A waste cup has to stand high above a hollow, swinging arm. This part holds it there and leads its hose down into the arm, so that no waste touches metal. Heights are from the part's lower end; x points away from the arm's pivot.

- Arm: bore 20 mm, top face at 18 mm. An M5 set screw comes from +x at 10 mm. The hose leaves toward −x, into the arm's channel, below 17 mm.
- Cup: its socket is 24.75 mm across at the lower edge, at 109.5 mm, narrows by 0.6° a side and is 6.5 mm deep. The cup pulls off for washing and must not rattle.
- Hose: 9 mm outside, pushed on a spout under the cup.
- A turning rack comes within 23 mm of the axis above 28 mm.
- The load is only cup, hose and liquid. Splashes of lye and solvents happen. Build 1,000 a year.

The load is slight, so the shape follows the hose and the cup. The post is turned from 6061 and powder coated against splashes. The spigot and the top from 109.5 mm up are masked and stay bare, covered by the arm and the cup. A coat is 0.06 to 0.1 mm thick: the spigot has only 0.02 mm a side in the arm's bore and would not go in, and the cup has 0.075 mm a side and could jam. While the cup is off for washing, the bare top lies open, and lye eats aluminium: drops there must be wiped off at once with a wet cloth.

A 14 mm bore runs right through and gives the 9 mm hose room to bend. At the foot a slot 10 mm wide, open below and 17 mm high, lets the hose out toward the arm's channel. The spigot round it is 19.96 mm across with 3 mm walls. A 37 mm flange rests on the arm and sets the height. Opposite the slot, a flat 0.5 mm deep takes the set screw and fixes the slot's heading.

The outside tapers from 30.5 mm to 24.6 mm, the size that the cup's socket asks for, and stays nearly 8 mm clear of the rack. The top follows the socket's 0.6° taper. A groove with a 22.2 mm root holds a 22 × 1.5 mm O-ring, which grips the cup by friction and takes up its play.

CAD program (FreeCAD, mm):

```python
"""Cup post. The waste hose runs down its bore and out through the slot into the arm; no waste touches it."""

import math
import FreeCAD as App
import Part
from FreeCAD import Vector

FLAT_DEPTH = 0.5
POST_SEAT_Z = 174
CUP_POST_D, CUP_POST_FLANGE, CUP_POST_Z, CUP_POST_TOP_Z, CUP_POST_SPIGOT, CUP_POST_BORE = (30.5, 24.6), (37, 3), 156, 272, 20, 14
CUP_Z = 265.5
CUP_TAPER = 0.6
CUP_GROOVE = (22.2, 267.5, 269.6)
HOSE_SLOT = (10, 173)
POST_SCREW_Z = 166


def revolved(profile, base=0):
    """The solid that a profile of (diameter, z) sweeps about Z; base becomes z = 0."""
    points = [Vector(d / 2, 0, z - base) for d, z in profile]
    section = Part.Face(Part.makePolygon(points + points[:1]))
    return section.revolve(Vector(0, 0, 0), Vector(0, 0, 1), 360)


def open_slot(width, top):
    """A round-ended slot through the -x side, from below z = 0 up to top."""
    centre = top - width / 2
    slot = Part.makeBox(30, width, centre + 1, Vector(-30, -width / 2, -1))
    return slot.fuse(Part.makeCylinder(width / 2, 30, Vector(0, 0, centre), Vector(-1, 0, 0)))


def cup_post_blank():
    (low, high), (flange, thick), spigot = CUP_POST_D, CUP_POST_FLANGE, CUP_POST_SPIGOT - 0.04
    tip = high - 2 * (CUP_POST_TOP_Z - 0.6 - CUP_Z) * math.tan(math.radians(CUP_TAPER))
    blank = revolved([(spigot - 1, CUP_POST_Z), (spigot, CUP_POST_Z + 0.5), (spigot, POST_SEAT_Z), (flange, POST_SEAT_Z), (flange, POST_SEAT_Z + thick), (low, POST_SEAT_Z + thick), (high, CUP_Z),
                      (tip, CUP_POST_TOP_Z - 0.6), (high - 1.2, CUP_POST_TOP_Z), (CUP_POST_BORE, CUP_POST_TOP_Z), (CUP_POST_BORE, CUP_POST_Z)], CUP_POST_Z)
    rim_z = POST_SEAT_Z + thick - CUP_POST_Z
    rim = [e for e in blank.Edges if isinstance(e.Curve, Part.Circle)
           and abs(e.Curve.Radius - flange / 2) < 1e-4 and abs(e.Curve.Center.z - rim_z) < 1e-4]
    return blank.makeFillet(1.5, rim)


def flat(d, z):
    """The flat on a shaft for a set screw at z."""
    return Part.makeBox(d / 2 + FLAT_DEPTH, 2 * d, 6, Vector(d / 2 - FLAT_DEPTH, -d, z - 3))


(root, low, high), outside = CUP_GROOVE, CUP_POST_D[0]
post = cup_post_blank()
post = post.cut(revolved([(root, low), (outside, low), (outside, high), (root, high)], CUP_POST_Z))  # the cup's O-ring
post = post.cut(open_slot(HOSE_SLOT[0], HOSE_SLOT[1] - CUP_POST_Z))
post = post.cut(flat(CUP_POST_SPIGOT, POST_SCREW_Z - CUP_POST_Z))

result = post.removeSplitter()
Part.show(result)
```
